- Keeps the hollow rail of a jib from being squeezed where a through bolt carries the trolley's end stop.
- The rail is 70 mm wide with 4 mm aluminium side walls, so 62 mm clear inside. The bolt is M10, in 11 mm holes, tightened to about 8 kN.
- A rubber buffer tube with a 14 mm bore sits around the spacer and takes the trolley's knocks.
- The spacer is put into the buffer first; both then slide in lengthwise between the walls.
- Indoors, some dust and damp.
- Two per crane, 80 a year.

Without a spacer, tightening the bolt would bend the rail's 4 mm walls inward. A steel tube between them takes the clamping force.

Its outside is 14 mm, to fill the buffer's bore. A 1.5 mm wall leaves an 11 mm bore for the M10 bolt and 59 mm2 of section, so 8 kN gives 136 MPa. A 1 mm wall would see 196 MPa, too near the yield of S235.

The length is 61.7 mm, which leaves 0.15 mm at each end. That is enough to slide it in, and little enough for the walls to close on it elastically. An extruded rail can be several tenths of a millimetre off its 62 mm, though, so measure the inside of each delivery and saw the spacers 0.3 mm shorter than that.

Precision tube already has the right diameters, so the part is only sawn square to length and zinc plated.

The part in build123d (millimetres):

```python
"""Stop spacer."""

import math
from build123d import *

FIT_UP = 0.15  # on each side of what goes into a section
RAIL_WIDTH = 70
RAIL_WALL = 4
BUFFER_LENGTH = RAIL_WIDTH - 2 * (RAIL_WALL + FIT_UP)
STOP_SPACER = (14, 1.5)  # tube and wall; the through bolts clamp on it


def section(points):
    """The half section of a round piece, from (diameter, height) pairs."""
    with BuildSketch(Plane.XZ) as sketch:
        Polygon(*[(d / 2, z) for d, z in points], align=None)
    return sketch.sketch


def step(d, z0, z1, first=0.0, last=0.0):
    """One diameter of a half section from z0 to z1, with a chamfer at either end (negative in a bore)."""
    way = math.copysign(1, z1 - z0)
    return ([(d - 2 * first, z0), (d, z0 + way * abs(first))] if first else [(d, z0)]) + ([(d, z1 - way * abs(last)), (d - 2 * last, z1)] if last else [(d, z1)])


def round_piece(points):
    with BuildPart() as part:
        revolve(section(points), Axis.Z)
    return part.part


def ring(outside, bore, length, edge=0.0):
    return round_piece(step(outside, 0, length, edge, edge) + (step(bore, length, 0, -edge, -edge) if bore else [(0, length), (0, 0)]))


def spacer(d, wall, length):
    return ring(d, d - 2 * wall, length)


result = spacer(*STOP_SPACER, BUFFER_LENGTH)
```
